Two of these stand upright in a quadcopter's nose, one on each side of the flight camera, and hold it at the tilt that the pilot sets.

Take the centre of the floor slot as datum, at the floor's top face. The roof's underside is 25 mm above. Floor and roof are each 1.5 mm thick and have matching slots, 1.6 mm wide for a part 5 mm long, with relieved corners. The upper slot may not be overtopped, since another fitting lies flat on the roof.

The camera pivots on an M2 screw 4 mm ahead of the datum and 14 mm up. Its second M2 screw is 4.5 mm behind the first when level, and swings down as the lens tilts up to 45°.

A post stands 9.75 mm ahead of the datum, and the arm roots begin 6.3 mm behind it. The camera weighs about 10 g and sees 9 g. We need 600 a year, without tooling.

The camera puts less than 1 N on the pair, so fit matters more than strength. Phenolic laminate of 1.5 mm enters the 1.6 mm slots with little play, and routing cuts the whole outline flat.

Between its shoulders the plate is 25.1 mm tall, 0.1 mm more than the space. The roof therefore clamps it and it can't rattle. The tabs are 5 mm long and 1.4 mm high, so they stay just below the outer faces of floor and roof. A round relief on each side of each tab lets the shoulders seat, because the cutter can't leave a sharp inside corner.

The pivot is a 2.2 mm hole. A curved slot of 4.5 mm radius guides the second screw through 45°, and tightening both screws holds the angle. The plate is 14.5 mm long at the foot, inside the post and the arm roots. Its front edge slopes back towards the top.

The model, in FreeCAD:

```python
"""Camera side plate. Lies flat: x runs from nose to tail, y is the height above the floor's top face, and the datum is at (-24.5, 0).
The floor (bottom plate) and the roof (top plate) clamp it by its four shoulders."""

import math

import FreeCAD as App
import Part
from FreeCAD import Vector

ARM_T = 3
PLATE_T = 1.5                       # bottom plate, top plate, side plates, braces
MIDDLE_T = 2
STANDOFF_L = 20
NOSE_STANDOFF_L = STANDOFF_L + MIDDLE_T + ARM_T
M2_CLEAR = 2.2
CORNER = 1                          # inside corners of routed plates
NIP = 0.1                           # the side plates are so much taller than the nose standoffs, and the top plate clamps them
SIDE_FRONT, SIDE_BACK, SIDE_TOP_FRONT = -33, -18.5, -30.5
SIDE_H = NOSE_STANDOFF_L + NIP      # over the shoulders
TAB_Y, TAB_L = -24.5, 5
SIDE_KNEE, SIDE_SHOULDER = 14, 20   # the front edge slopes back between these heights
CAMERA_PIVOT = (-28.5, 14)          # a 19 mm case may reach 10 behind it and 5 ahead, a 20 mm case 9.5 and 4.5, over the whole tilt
TILT_R, TILT_RANGE = 4.5, (-45, 0)  # arc slot for the camera's second screw


def rounded(corners):
    """A face of straight sides with a radius at each corner (x, y, radius). Radius 0 marks a tab's root, with a cutter relief in the shoulder."""
    points = [Vector(x, y, 0) for x, y, radius in corners]
    arcs = []
    for i, (x, y, radius) in enumerate(corners):
        p = points[i]
        to_last = (points[i - 1] - p).normalize()
        to_next = (points[(i + 1) % len(points)] - p).normalize()
        if radius:
            half = to_last.getAngle(to_next) / 2
            setback = radius / math.tan(half)
            inward = (to_last + to_next).normalize()
            arcs.append((p + to_last * setback, p + inward * (radius / math.sin(half) - radius), p + to_next * setback))
        elif abs(to_last.y) < 1e-6:     # cutter reliefs
            arcs.append((p + to_last * (2 * CORNER), p + (to_last - to_next) * CORNER, p))
        else:
            arcs.append((p, p + (to_next - to_last) * CORNER, p + to_next * (2 * CORNER)))
    edges = []
    for i, arc in enumerate(arcs):
        edges.append(Part.LineSegment(arcs[i - 1][2], arc[0]).toShape())
        edges.append(Part.Arc(*arc).toShape())
    return Part.Face(Part.Wire(edges))


def slot_arc(center, radius, start, end, width):
    """A face along an arc, with round ends."""
    def at(angle, along, across=0):
        return center + App.Rotation(Vector(0, 0, 1), angle).multVec(Vector(along, across, 0))

    r, middle = width / 2, (start + end) / 2
    return Part.Face(Part.Wire([
        Part.Arc(at(start, radius - r), at(middle, radius - r), at(end, radius - r)).toShape(),
        Part.Arc(at(end, radius - r), at(end, radius, r), at(end, radius + r)).toShape(),
        Part.Arc(at(end, radius + r), at(middle, radius + r), at(start, radius + r)).toShape(),
        Part.Arc(at(start, radius + r), at(start, radius, -r), at(start, radius - r)).toShape(),
    ]))


low, high = -NIP / 2, SIDE_H - NIP / 2
front, back, tab = TAB_Y - TAB_L / 2, TAB_Y + TAB_L / 2, PLATE_T - NIP
up = Vector(0, 0, PLATE_T)
pivot = Vector(*CAMERA_PIVOT, 0)

piece = rounded([(SIDE_FRONT, low, 0.3), (front, low, 0), (front, low - tab, 0.4), (back, low - tab, 0.4), (back, low, 0), (SIDE_BACK, low, 0.3),
                 (SIDE_BACK, high, 0.3), (back, high, 0), (back, high + tab, 0.4), (front, high + tab, 0.4), (front, high, 0),
                 (SIDE_TOP_FRONT, high, 0.3), (SIDE_TOP_FRONT, SIDE_SHOULDER, 4), (SIDE_FRONT, SIDE_KNEE, 4)]).extrude(up)
piece = piece.cut(Part.makeCylinder(M2_CLEAR / 2, PLATE_T, pivot))
piece = piece.cut(slot_arc(pivot, TILT_R, *TILT_RANGE, M2_CLEAR).extrude(up))

result = piece
Part.show(result)
```
